Along the back of each finger of a sensing glove runs a 0.8 mm braided string, which has to stay on top of the finger as it curls. Ninety small string guides a year are needed for this, all alike. They are fixed on 1.2 mm knit over fingers whose radius, knit included, runs from about 8 to 12 mm. The string slides through with up to 4 N, is threaded before its end is tied, and may enter from above or from either side.

Since the string is threaded before it is tied, the eye can be closed, and nothing can jump out of it. Its hole is a bell: 2.4 mm at the throat, three times the string, and 3.6 toward the ends, running out in a lip of 1 mm radius. A string that comes in steeply or from the side then meets a curve and no edge.

The barrel is 6.4 across and 5.6 long. It stands on a saddle 12 wide for the glue, hollowed to a radius of 9.5. That lies between the thinnest and thickest fingers, and hot glue and the soft knit make up the difference.

Printed on end in PLA, the eye is a closed ring in every layer and the hole stands upright. Layers of 0.1 keep the lips smooth.

The model, in CadQuery:

```python
"""Guide."""

import cadquery as cq

GUIDE_D, GUIDE_L, GUIDE_RISE = 6.4, 5.6, 3.2
GUIDE_THROAT, GUIDE_MOUTH, GUIDE_LIP, GUIDE_EDGE = 2.4, 3.6, 1, 0.4
GUIDE_SEAT, GUIDE_SPAN, GUIDE_FOOT, GUIDE_BLEND = 9.5, 12, 1.2, 2.5

profile = (
    cq.Sketch()
    .push([(0, -GUIDE_SEAT)])
    .circle(GUIDE_SEAT + GUIDE_FOOT)
    .reset()
    .rect(GUIDE_SPAN, GUIDE_SEAT, mode="i")
    .push([(0, GUIDE_RISE)])
    .circle(GUIDE_D / 2)
    .reset()
    .clean()
    .vertices(cq.selectors.BoxSelector((-GUIDE_D / 2, 0, -1), (GUIDE_D / 2, GUIDE_FOOT, 1)))
    .fillet(GUIDE_BLEND)
    .reset()
    .push([(0, -GUIDE_SEAT)])
    .circle(GUIDE_SEAT, mode="s")
    .reset()
)

guide = (
    cq.Workplane("XY")
    .placeSketch(profile)
    .extrude(GUIDE_L)
    .edges("%CIRCLE")
    .filter(lambda e: abs(e.radius() - GUIDE_SEAT) > 0.01)
    .fillet(GUIDE_EDGE)
)

bore = (
    cq.Workplane("XZ", origin=(0, GUIDE_RISE, 0))
    .moveTo(-GUIDE_MOUTH / 2, 0)
    .threePointArc((-GUIDE_THROAT / 2, GUIDE_L / 2), (-GUIDE_MOUTH / 2, GUIDE_L))
    .lineTo(0, GUIDE_L)
    .lineTo(0, 0)
    .close()
    .revolve(360, (0, 0, 0), (0, 1, 0))
)

result = (
    guide.cut(bore)
    .edges("%CIRCLE")
    .filter(lambda e: abs(e.radius() - GUIDE_MOUTH / 2) < 0.01)
    .fillet(GUIDE_LIP)
)
```
